An outdoor electronics console has a fixed tray and a lift-off cover. Design the tray's rear wall.

Datum: the underside of the tray's 2 mm floor, at mid-width. The tray's side walls are 920.8 mm apart inside. The cover's roof has its underside at 313 mm and carries a 2.5 mm sponge strip, to be squeezed to 1.6 mm. The strip needs a flat seat at least 12 mm deep along the wall's whole top. The roof's rear lip hangs down outside the wall; two M5 screws at x = ±160, 300 mm up, pull it in from outside.

A frame tube stands 1 mm behind the wall, up to 154 mm high. Five cables leave through one M32 gland at x = 120 and must pass over that tube. Rain and dust, IP54. Thirty a year, one per machine.

The seal decides this part. A bare sheet edge would cut into the sponge, so the top is folded inward into a 16 mm sill. Its upper face stands at 311.4 mm, which squeezes the strip to 1.6 mm. The fold also stiffens the long top edge, so it stays straight between the screws.

The wall is 2 mm DC01, 920.8 mm wide, and stands on the floor between the tray's sides, ready to be welded round. Its lower corners are rounded by 3 mm.

For the lip's screws there are two 6.4 mm holes for M5 clinch nuts. Closed ones keep water out, and 2 mm of sheet is too thin to tap. The 32.5 mm gland hole is 234 mm up, 80 mm above the frame tube, so the cables have room to turn. Laser cutting makes all the holes in the flat before the one bend.

The model, in CadQuery:

```python
"""Console back. z counts from the ground, 841 mm below the underside of the tray's floor; y = 0 is the wall's outer face, and +y points out of the console."""

import cadquery as cq

WALL = 2
SEAL_GAP = 1.6
RAIL_X = 464
CONSOLE = [(-971, 841), (-971, 943), (-892, 1156), (-564, 1156), (-564, 841)]
(_, CONSOLE_FLOOR), _, (_, CONSOLE_TOP) = CONSOLE[:3]
CONSOLE_HALF = RAIL_X - SEAL_GAP  # half the tray's width, outside
SILL = 16
GLAND_D = 32
BACK_GLAND_AT = (120, 1075)

DRIP_SCREWS = [(x, CONSOLE_TOP - 15) for x in (-160, 160)]

CLINCH = {4: (5.4, 7.9, 2), 5: (6.4, 8.7, 2)}  # shank, body, height

h, z0, z1 = CONSOLE_HALF - WALL, CONSOLE_FLOOR + WALL, CONSOLE_TOP - WALL - SEAL_GAP
bend = 2 * WALL  # outer radius of the fold

# the folded sheet's section, drawn in (y, z)
back = (
    cq.Workplane("YZ")
    .moveTo(0, z0)
    .lineTo(0, z1 - bend)
    .tangentArcPoint((-bend, z1), relative=False)
    .lineTo(-SILL, z1)
    .lineTo(-SILL, z1 - WALL)
    .lineTo(-bend, z1 - WALL)
    .tangentArcPoint((-WALL, z1 - bend), relative=False)
    .lineTo(-WALL, z0)
    .close()
    .extrude(h, both=True)
    .edges("|Y")
    .edges("<Z")
    .fillet(3)
)

result = (
    back.copyWorkplane(cq.Workplane("XZ"))
    .pushPoints(DRIP_SCREWS)
    .circle(CLINCH[5][0] / 2)
    .cutThruAll()
    .copyWorkplane(cq.Workplane("XZ"))
    .pushPoints([BACK_GLAND_AT])
    .circle((GLAND_D + 0.5) / 2)
    .cutThruAll()
)
```
